- Datum: the exposed face of a pair of bearings on a screw's axis. Distances run outward from it.
- Job: clamp the outer ring, 22 mm across, without shims, and hold a grease seal.
- Housing: 22 mm bore; its wall face lies 2.5 mm out. A narrow pair of bearings can sit 0.24 mm deeper.
- Four M3 screws come through the wall from behind, on a 20 mm square. Their tips end 6.5 mm out, and they are tightened to 0.5 N m.
- Seal: 12 x 18 x 3, running on a 12 mm sleeve that ends 6.5 mm out. A lock nut turns beyond it.
- Room: a round bay, 34.5 mm across.
- Load: 1,400 N outward from the bearings.
- Greased inside, dry air outside; 200 pieces a year.

The piece must press on the bearing and never on the wall. Its spigot is 3 mm long where the wall stands 2.5 out, so the flange keeps a 0.5 mm gap, and still 0.26 with the narrowest bearings.

It is round, so it is turned from 11SMnPb30, with spigot, thrust face and seal seat in one chucking. The spigot is 21.96 mm, 0.04 under the bore. The 34 mm flange clears the bay by 0.25 all round. It is 3 mm thick and tapped M3 right through.

At 0.5 N m each screw pulls about 0.5 / (0.2 x 0.003) = 830 N. Four give 3.3 kN, well above the 1,400 N that tries to lift the cap.

The seal goes in from the bearing side, into an 18 mm seat, until it meets a 1 mm rim. The rim's 13 mm hole clears the sleeve by 0.5.

The part in FreeCAD (millimetres):

```python
"""Bearing retainer. A cap whose spigot bears on the outer ring; four screws through the bearing wall draw it in.

z = 0 is the flange's outer face, 6 mm out from the bearings' exposed face, and z runs in toward them.
"""

import FreeCAD as App
import Part
from FreeCAD import Vector

LEAD_IN = 0.4
SLIP = 0.04  # play of a machined slip fit
FIXED_BEARING = (8, 22, 7)
RETAINER_D, RETAINER_T, RETAINER_SQUARE, RETAINER_M = 34, 3, 20, 3
SPIGOT_L = 3
SEAL_D = 18
RIM_D, RIM_T = 13, 1  # the seal is pressed home against this rim


def corners(a, b):
    return [(i * a / 2, j * b / 2) for i, j in ((-1, -1), (1, -1), (1, 1), (-1, 1))]


RETAINER_POINTS = corners(RETAINER_SQUARE, RETAINER_SQUARE)


def rims(part, d):
    """The circular edges of one diameter."""
    return [e for e in part.Edges if isinstance(e.Curve, Part.Circle) and abs(2 * e.Curve.Radius - d) < 0.001]


spigot_d = FIXED_BEARING[1] - SLIP
retainer = Part.makeCylinder(RETAINER_D / 2, RETAINER_T)
retainer = retainer.fuse(Part.makeCylinder(spigot_d / 2, RETAINER_T + SPIGOT_L)).removeSplitter()
retainer = retainer.cut(Part.makeCylinder(RIM_D / 2, RETAINER_T + SPIGOT_L))
retainer = retainer.cut(Part.makeCylinder(SEAL_D / 2, RETAINER_T + SPIGOT_L, Vector(0, 0, RIM_T)))
retainer = retainer.makeChamfer(
    LEAD_IN, [max(rims(retainer, d), key=lambda e: e.CenterOfMass.z) for d in (spigot_d, SEAL_D)]
)
retainer = retainer.cut([Part.makeCylinder(RETAINER_M / 2, RETAINER_T, Vector(x, y, 0)) for x, y in RETAINER_POINTS])

result = retainer
Part.show(result)
```
